An optical code disc must turn with a wheel's bearing boss, flat and centred. This piece carries it.

- Datum: a step on the boss; distances run from it toward the free end, 8.6 mm away.
- Boss: 37.00 diameter, aluminium.
- On the step lies a shim ring, 37 x 47, picked between 0.2 and 1.8 mm to set the reading distance; 1.0 is nominal.
- Code disc: 40 bore, 52 outside, 0.2 thick. With the nominal shim, its read face is 2.6 from the step. Its track is at radius 23.
- A fixed reading chip faces the track, from 3.8 onward, between radii 20.45 and 25.55. Two screw heads, from 3.9 onward, lie between radii 21.7 and 25.3. Taller fixed parts begin at radius 27.5.
- Up to 400 rpm, about 80 C, sealed from dust.
- 10,000 a year.

The disc is only 0.2 mm thick, so it needs a flat face behind all of it. I give the hub a flange 52 across, as wide as the disc, and 1.4 thick, which fills the space between shim and disc.

It is turned from 6061-T6 tube, the boss's kind of metal, so heat doesn't strain the bond. The face, the pilot and the bore are cut in one chucking. That keeps the track centred. The bore is too short and loose to hold it square to the boss: 0.04 of play over 2.0 mm. The back does that, on the shim, so it is cut parallel to the disc's seat within 0.02.

The bore is 37.04 and the pilot 39.96, which leaves 0.02 all round for glue at both. The pilot stands 0.7 past the disc's read face. That lengthens the bond on the boss to 2.0 mm, or 232 mm2, and still stays 0.47 inside the chip's inner edge. Small chamfers at the bore's back and the pilot's tip lead the parts together. The flat back stops hard on the shim, so the shim alone sets the distance.

The part in CadQuery (millimetres):

```python
"""Disc hub."""

import cadquery as cq

BOSS_R = 18.5
BOSS_STEP_Z = 30.6
GLUE = 0.02
CARRIER_HALF = 17
POST_TOP = 7
BOARD_T = 1.2
BOARD_Z = CARRIER_HALF + POST_TOP
BOARD_TOP = BOARD_Z + BOARD_T
CHIP_BODY = (5.1, 4, 1.6)
CHIP_GAP = 1.2
CODE_IN, CODE_OUT, CODE_T, CODE_Z = 20, 26, 0.2, BOARD_TOP + CHIP_BODY[2] + CHIP_GAP
GAP_SHIM_T = 1
HUB_Z, HUB_BACK_Z, HUB_LEAD = CODE_Z - 0.7, BOSS_STEP_Z - GAP_SHIM_T, 0.3


def make_disc_hub():
    """Carries the code disc on the wheel's bearing boss; it stops on the shim ring, which lies on the boss's step.

    The step is at z = 30.6 here, and z falls toward the boss's free end.
    """
    bore, pilot, face = BOSS_R + GLUE, CODE_IN - GLUE, CODE_Z + CODE_T
    points = [(bore, HUB_Z), (pilot - HUB_LEAD, HUB_Z), (pilot, HUB_Z + HUB_LEAD), (pilot, face), (CODE_OUT, face),
              (CODE_OUT, HUB_BACK_Z), (bore + HUB_LEAD, HUB_BACK_Z), (bore, HUB_BACK_Z - HUB_LEAD)]
    return cq.Workplane("XZ").polyline(points).close().revolve(360, (0, 0, 0), (0, 1, 0))


result = make_disc_hub()
```
